A spray carriage runs on 51 mm steel pipes under a greenhouse roof, and this part hangs the pipe from the truss. Taking the pipe's centre as datum, an M10 bolt in the hanger rod sits 272 mm straight above. Wheels and frame pass up to 182 mm above the datum and 32 mm outboard of it; on the outboard side the wheels' rims come down to 10 mm above it. The carriage's hose sheave passes higher, but up to 300 mm above the datum it and its mount stay at least 100 mm inboard. A keeper passes under the pipe as far as 10 mm inboard of centre. The part must also hold a loose 19 mm hose or 8.5 mm cable, 55 mm inboard and 210 to 240 mm up, open from above. It carries 1,000 N from the pipe, in humid air, and is welded to it. We need 360 a year.

The wheels take the inside and the top of the pipe, so the load has to go round the outside. That makes a C shape, which laser-cut 8 mm plate gives in one piece; painted S235 welds to the pipe.

The spine starts 45 mm outboard, 13 mm clear of the wheel shafts, and is 27 mm wide. Its middle is 58.5 mm off the load line: 1,000 x 58.5 / 972 = 60 MPa in bending, plus 5 MPa of pull. The toe ends 3 mm past the pipe's centre, so the pipe rests on it and the keeper still passes with 7 mm to spare. The seat is cut to the pipe's 51 mm for welding.

On the inboard side a V with a 12 mm radius at its bottom takes hose or cable. Its underside stays about 17 mm above the carriage. Left square, the V's laser-cut edges would chafe the hose and the sheath of the 230 V cable each time they are laid in and lifted out. So both edges are ground to a 2 mm radius before painting: down the inboard side of the bolt's eye, through the V, round its tip and back along its underside. The spine's edges stay as cut.

CAD program (CadQuery, mm):

```python
"""Rail hook, drawn flat: the pipe's centre is the origin, X points outboard and Y up."""

import cadquery as cq

PLATE_T = 8
CLEAR = {3: 3.4, 4: 4.5, 5: 5.5, 6: 6.6, 8: 9, 10: 11}
RAIL_D = 51
RAIL_X = 1330
LAY_X = 1275


def outline(points):
    """A closed sketch; a third number rounds that corner."""
    corners = [p[:2] for p in points]
    sketch = cq.Sketch().polygon(corners + corners[:1])
    for p in points:
        if len(p) > 2:
            corner = cq.selectors.NearestToPointSelector((p[0], p[1], 0))
            sketch = sketch.reset().vertices(corner).fillet(p[2])
    return sketch.reset()


# the rail lies on its toe; it passes outside the wheels to a hanger rod, and cradles hose or cable over the carriage
lay = LAY_X - RAIL_X
hook = (
    cq.Workplane("XY")
    .placeSketch(outline([
        (-3, -20), (-3, -38, 4), (30, -46, 30), (72, -30, 25), (72, 215, 20), (12, 290, 8), (-16, 290, 8), (-16, 262, 10),
        (lay, 208, 12), (lay - 25, 246, 3), (lay - 35, 240, 3), (lay - 1, 186, 20), (-2, 246, 8), (45, 195, 15), (45, -5, 6), (15, -5),
    ]))
    .extrude(PLATE_T)
    .pushPoints([(0, 0)]).circle(RAIL_D / 2).cutThruAll()
    .pushPoints([(0, 272)]).circle(CLEAR[10] / 2).cutThruAll()
)

# its edges are ground round, to spare hose and cable; done apart, or the fillet would run on down the spine
inboard = cq.Workplane("YZ", origin=(-10, 0, 0)).rect(1000, 1000).extrude(-200)
cradle = hook.intersect(inboard).faces("|Z").edges("not >X").fillet(2)

result = hook.cut(inboard).union(cradle)
```
